Five motor leads leave the back of a small leg joint and turn inward to plugs under the round driver cover. Design the piece that guards them on the way.

Datum: the flat rear face of the housing, 79 mm across, and its axis. The leads come out of a 16 × 5.5 mm slot centred 35.05 mm below the axis. They bend inward and run up to 7.2 mm off the face, within 8 mm either side of the middle, into a 27 mm wide opening in the driver cover. That cover is 64 mm across and ends 11 mm off the face. The housing has two M2 threads, 11.5 mm either side of the middle and 35.06 mm below the axis.

Stay inside the 79 mm circle and within 12 mm of the face. Splashes that enter at the plugs collect here, the lowest point, and must run out. Loads are knocks only. 1,000 a year.

This is a small open hood with stepped corners. At 1,000 a year I print it in PA12 and need no mould, no draft and no split line.

Walls and roof are 1.2 mm thick. The cavity is 27 mm wide, to match the driver cover's opening. It narrows to about 16 mm beside the screws, which is the width of the slot. The hood is 11 mm high, level with the driver cover, and its inner edge follows that cover with a 0.3 mm gap. Outside, it stops 0.3 mm short of the housing's rim, so the metal takes a flat, square knock from the side first. A narrow or slanting one lands on the hood itself. The brief gives no force, so I can't show that 1.2 mm of PA12 holds: screw the first print to a housing, leads in place, and strike its walls and roof before printing the rest. It must not crack or pinch a lead.

At each corner the hood steps down to an ear 3 mm thick, where an M2 screw can be reached from behind.

A notch 7 mm wide and 5.8 mm high in the foot of the outer wall lets water out at the lowest point.

The model, in OpenSCAD:

```openscad
// Lead cover A. A hood over the leads, from their slot to the driver cover. z = 0 is its seating face, with the housing's axis at the origin; the hood stands off the face toward -z, and -y is down.

$fn = 256;

CLEARANCE = 2.2;  // M2, ISO 273 fine
COVER_D = 64;
COVER_H = 7;
COVER_NOTCH_W = 4.4;
LEAD_WINDOW = 27;
HOOD_T = 1.2;
HOOD_GAP = 0.3;
HOOD_EAR = 3;
HOOD_SCREW_X = 11.5;
DRAIN = [7, 5.8];  // width and length of the notch in the lead cover's foot

d = 79;
rear_z = -29;
rear_screw_pcd = 73.8;
bay_z = -33;

height = rear_z - bay_z + COVER_H;
outside = d / 2 - HOOD_GAP;
eps = 0.01;

hood_screws = [
    for (x = [-HOOD_SCREW_X, HOOD_SCREW_X])
        [x, -sqrt(pow(rear_screw_pcd / 2, 2) - x * x)]
];

// The lead cover's two corners, where it steps down to the screws.
module hood_corners(wall) {
    for (p = hood_screws)
        translate([2 * p.x, p.y - HOOD_SCREW_X])
            offset(r = COVER_NOTCH_W / 2 + wall)
                square(2 * HOOD_SCREW_X, center = true);
}

// The part of a disc that lies below the axis, within a width.
module disc_strip(width, r) {
    intersection() {
        translate([-width / 2, -d])
            square([width, d]);
        circle(r);
    }
}

difference() {
    translate([0, 0, -height])
        linear_extrude(height)
            difference() {
                disc_strip(LEAD_WINDOW + 2 * HOOD_T, outside);
                circle(COVER_D / 2 + HOOD_GAP);
            }

    translate([0, 0, HOOD_T - height])
        linear_extrude(height - HOOD_T + eps)
            difference() {
                disc_strip(LEAD_WINDOW, outside - HOOD_T);
                hood_corners(HOOD_T);
            }

    translate([0, 0, -HOOD_EAR - height])
        linear_extrude(height)
            hood_corners(0);

    // the drain: what splashes in at the sockets runs out here, below the way to the motor
    rotate([90, 0, 0])
        linear_extrude(d / 2)
            offset(r = HOOD_T)
                square([DRAIN[0] - 2 * HOOD_T, 2 * DRAIN[1] - 2 * HOOD_T], center = true);

    for (p = hood_screws)
        translate([p.x, p.y, -height - eps])
            cylinder(d = CLEARANCE, h = height + 2 * eps);
}
```
